Drive wheel body for a small floor robot, two per robot, 400,000 a year. Distances run along the axle, from the face of the axle bearing's inner ring toward the wheel.

- Axle: a hexagon that stands out 7.8, 6 across flats at the datum and drafted to 5.84 at its end, with a pilot in its end for a 2.9 mm screw.
- Bearing housing: 20 across, ending level with the datum. The gearcase wall lies 5 behind it and reaches 21.5 from the axle's middle, further only on the side toward the motor. The bearing's inner ring is 10.6 across its outside.
- Tyre: soft, moulded round the wheel in a second step. Its bore is 56, its width 18, from 3.5 behind the datum to 14.5 ahead, and it runs at radius 34.
- A wall of the wheel's well stands 16 ahead of the datum, and 15.5 ahead at the tyre's top. Once the robot's shell and the well's cover are unscrewed, the drive lifts out with its wheel on.
- Torque is 0.15 N m in use and 0.6 at its peak, at 85 rpm. The robot weighs 33 N and may stand on one wheel.
- Hair, grit and mop water are about.
- The wheel must come off with a screwdriver.

The wheel passes torque from a small hexagon to a wide tyre and should also shelter the bearing. ABS is cheap, moulds accurately, and takes a moulded-on TPE tyre of a matching grade.

A hexagonal socket, 6.15 across flats at its mouth and 8 deep, takes the torque. It has the axle's draft, so the play is 0.15 all along. The screw, through a 3.2 hole, only keeps the wheel on. The wheel must move 7.8 to leave the hexagon and the wall allows 1 at most, so the drive is lifted out of the robot first. The hub is 10.3 across at its face, so 1.6 of wall remains at the socket's corners. It bears on the bearing's inner ring alone.

A web 2.4 thick joins hub and rim at the socket's floor. Six ribs of 1.6 brace it and stop 0.5 short of the bearing housing.

The rim, about 2 thick, runs back past the housing, to 1.5 short of the gearcase's face. Hair and water must go round that edge to reach the bearing. But the gearcase lies behind the edge for little over a quarter of the way round; elsewhere it ends 4.5 inside the rim, and the gap is 4.7 wide. The rim alone doesn't keep hair and water out, so the bearing must have rubber seals. The rim's outside is largest at the web and falls away slightly to both sides, so the mould can part there.

The model, in build123d:

```python
"""Wheel. The origin is on the axis, in the middle of the tyre's width; z runs toward the gearcase, and the datum, the face of the bearing's inner ring, is at z = 5.5."""

import math
from functools import cache
from build123d import *

ADD = Mode.ADD
CUT = Mode.SUBTRACT
WALL = 2.4
THIN = 2.0
RIB = 1.6
DRAFT = 0.6
CLEAR = 3.2
WHEEL_W = 18
WHEEL_X = 120
RIM_R = 28
ARM_X = 130.5
AXLE_HEX = 6
HEX_L = 8
BEARING_688 = (8, 16, 5, 10.6)


def rect(x0, x1, y0, y1, r=0):
    with BuildSketch() as sketch:
        with Locations(((x0 + x1) / 2, (y0 + y1) / 2)):
            if r:
                RectangleRounded(abs(x1 - x0), abs(y1 - y0), r)
            else:
                Rectangle(abs(x1 - x0), abs(y1 - y0))
    return sketch.sketch


def outline(points, r=0, grow=0):
    with BuildSketch() as sketch:
        Polygon(*points, align=None)
        if r:
            fillet(sketch.vertices(), r)
        if grow:
            offset(amount=grow, kind=Kind.ARC if r else Kind.INTERSECTION)
    return sketch.sketch


def hexagon(flats):
    with BuildSketch() as sketch:
        RegularPolygon(flats / 2, 6, major_radius=False)
    return sketch.sketch


def drafted(sketch, z0, z1, draft=DRAFT, plane=Plane.XY):
    """Solids that have the sketch's size at z0 and narrow toward z1."""
    height, solids = abs(z1 - z0), []
    for face in sketch.faces():
        rim = face.edges()
        if not draft:
            solid = Solid.extrude(face, (0, 0, height))
        elif len(rim) == 1:
            solid = Solid.make_cone(rim[0].radius, rim[0].radius - height * math.tan(math.radians(draft)), height, Plane(rim[0].arc_center, x_dir=(-3, -4, 0)))
        else:
            solid = Solid.extrude_taper(face if face.normal_at().Z > 0 else -face, (0, 0, height), draft)
        solids.append((solid if z1 > z0 else solid.mirror(Plane.XY)).moved(plane.offset(z0).location))
    return solids


def pad(sketch, z0, z1, mode=ADD, draft=DRAFT, plane=Plane.XY):
    """A drafted boss, rib or pocket."""
    add(drafted(sketch, z0, z1, draft, plane), mode=mode)


def turned(points, mode=ADD, at=(0, 0)):
    """A profile of (radius, z), revolved about the upright axis through at."""
    revolve(Plane((*at, 0), x_dir=(1, 0, 0), z_dir=(0, -1, 0)) * outline(points), Axis((*at, 0), (0, 0, 1)), mode=mode)


HUB_FACE = ARM_X - BEARING_688[2] - WHEEL_X
HUB_WEB = HUB_FACE - HEX_L


def rim_profile():
    return [(RIM_R - 0.1, -WHEEL_W / 2), (RIM_R, HUB_WEB), (RIM_R - 0.15, WHEEL_W / 2)]


@cache
def make_wheel():
    half = WHEEL_W / 2
    with BuildPart() as wheel:
        turned([*rim_profile(), (RIM_R - THIN, half), (RIM_R - 2.2, HUB_WEB), (5.3, HUB_WEB), (5.15, HUB_FACE), (CLEAR / 2, HUB_FACE), (CLEAR / 2, HUB_WEB - WALL),
                (RIM_R - 2.1, HUB_WEB - WALL), (RIM_R - THIN, -half)])
        add([drafted(rect(4.5, RIM_R - 1, -RIB / 2, RIB / 2), HUB_WEB, HUB_FACE - 0.5)[0].rotate(Axis.Z, 30 + 60 * k) for k in range(6)])
        pad(hexagon(AXLE_HEX + 0.15), HUB_FACE, HUB_WEB, CUT)  # it takes the torque; the screw only keeps the wheel on
    return wheel.part


result = make_wheel()
```
